This piston drives a small gripper both ways with air at up to 8 bar, over a 4.5 mm stroke. Datum: the cylinder's flat end, where it stops; heights run toward the rod.
- Bore: 16 mm. Air enters through a 1 mm side hole centred 0.7 mm up.
- Bought items to carry: four-lobed seal 12.42 × 1.78 mm; split guide ring 16 × 12.9 × 2.5 mm; ring magnet 15 × 10 × 3 mm, brittle, for outside sensors.
- Rod: 4.47 mm pilot, its end 8 mm up, tapped M3. An M3 × 10 cap screw comes from below, with a 5.5 × 3 mm head.
- A washer, 15 mm across, is clamped at 11.5 mm.
- A 4.5 × 1 mm O-ring on the pilot must stop leakage along the screw.
- No metal may rub on the bore.
- 3,000 a year.

The magnet must be felt through the cylinder wall, so the piston has to be non-magnetic, and it should be light. I turn it from 6061-T6 bar, with skirt, grooves, spigot and rod seat in one chucking so that they run true.

A 9 mm boss, 1 mm high, meets the cylinder's end and leaves a ring of air beside the inlet. The skirt is 15.6 mm, 0.2 mm clear of the bore all round. The guide ring sits low, in a 12.9 mm groove. The seal's 13 mm groove leaves 1.5 mm for its 1.78 mm section.

The magnet fits over a 9.85 mm spigot, in a space 3.15 mm high. The washer clamps on the spigot, so the brittle ring is held but not squeezed.

The rod's pilot enters a 4.5 mm seat. A 6 mm gland round its mouth squeezes the O-ring against the pilot. The screw head sinks into a well 3.4 mm deep and never touches the cylinder's end.

CAD program (FreeCAD, mm):

```python
"""Piston."""

import FreeCAD as App
import Part
from FreeCAD import Vector

EDGE = 0.3
SMALL_EDGE = 0.2
BORE_D = 16
PISTON_D, PISTON_H = 15.6, 11.5  # only its guide ring and its seal touch the bore
BOSS_D, BOSS_H = 9, 1  # the closed stop, with air all round it
SEAL_GROOVE_W = 2.2
PISTON_GROOVE_D, PISTON_GROOVE_Z = 13, 5.3
RING_GROOVE_D, RING_GROOVE_W, RING_GROOVE_Z = 12.9, 2.5, 2  # ISO 10766 housing of a guide ring
MAGNET_ID = 10
MAGNET_H = 3
MAGNET_PLAY = 0.15
PISTON_CLEAR_D = 3.4
SCREW_WELL_D = 6
SCREW_WELL_DEPTH = 3.4
GLAND_D = 6
GLAND_DEPTH = 1.4
PILOT_D = 4.5
PILOT_SEAT_DEPTH = 4
MAGNET_SEAT = PISTON_H - MAGNET_H - MAGNET_PLAY


def rims(part, *places):
    """The circular edges of a turned shape at the given (diameter, z)."""
    circles = [e for e in part.Edges if isinstance(e.Curve, Part.Circle)]
    return [e for e in circles if any(abs(2 * e.Curve.Radius - d) < 1e-4 and (e.Curve.Center - Vector(0, 0, z)).Length < 1e-4 for d, z in places)]


spigot_d = MAGNET_ID - MAGNET_PLAY
piston = Part.makeCylinder(BOSS_D / 2, BOSS_H)
piston = piston.multiFuse([
    Part.makeCylinder(PISTON_D / 2, MAGNET_SEAT - BOSS_H, Vector(0, 0, BOSS_H)),
    Part.makeCylinder(spigot_d / 2, PISTON_H - BOSS_H, Vector(0, 0, BOSS_H)),
]).removeSplitter()

for groove_d, z, width in ((RING_GROOVE_D, RING_GROOVE_Z, RING_GROOVE_W), (PISTON_GROOVE_D, PISTON_GROOVE_Z, SEAL_GROOVE_W)):
    groove = Part.makeCylinder(BORE_D / 2, width, Vector(0, 0, z))
    groove = groove.cut(Part.makeCylinder(groove_d / 2, width, Vector(0, 0, z)))
    piston = piston.cut(groove)

piston = piston.cut(Part.makeCylinder(PISTON_CLEAR_D / 2, PISTON_H))
piston = piston.cut(Part.makeCylinder(PILOT_D / 2, PILOT_SEAT_DEPTH, Vector(0, 0, PISTON_H - PILOT_SEAT_DEPTH)))
piston = piston.cut(Part.makeCylinder(GLAND_D / 2, GLAND_DEPTH, Vector(0, 0, PISTON_H - GLAND_DEPTH)))
piston = piston.cut(Part.makeCylinder(SCREW_WELL_D / 2, SCREW_WELL_DEPTH))
piston = piston.removeSplitter()

piston = piston.makeChamfer(EDGE, rims(piston, (PISTON_D, BOSS_H), (PISTON_D, MAGNET_SEAT), (spigot_d, PISTON_H)))
piston = piston.makeChamfer(SMALL_EDGE, rims(piston, (GLAND_D, PISTON_H)))

result = piston
Part.show(result)
```
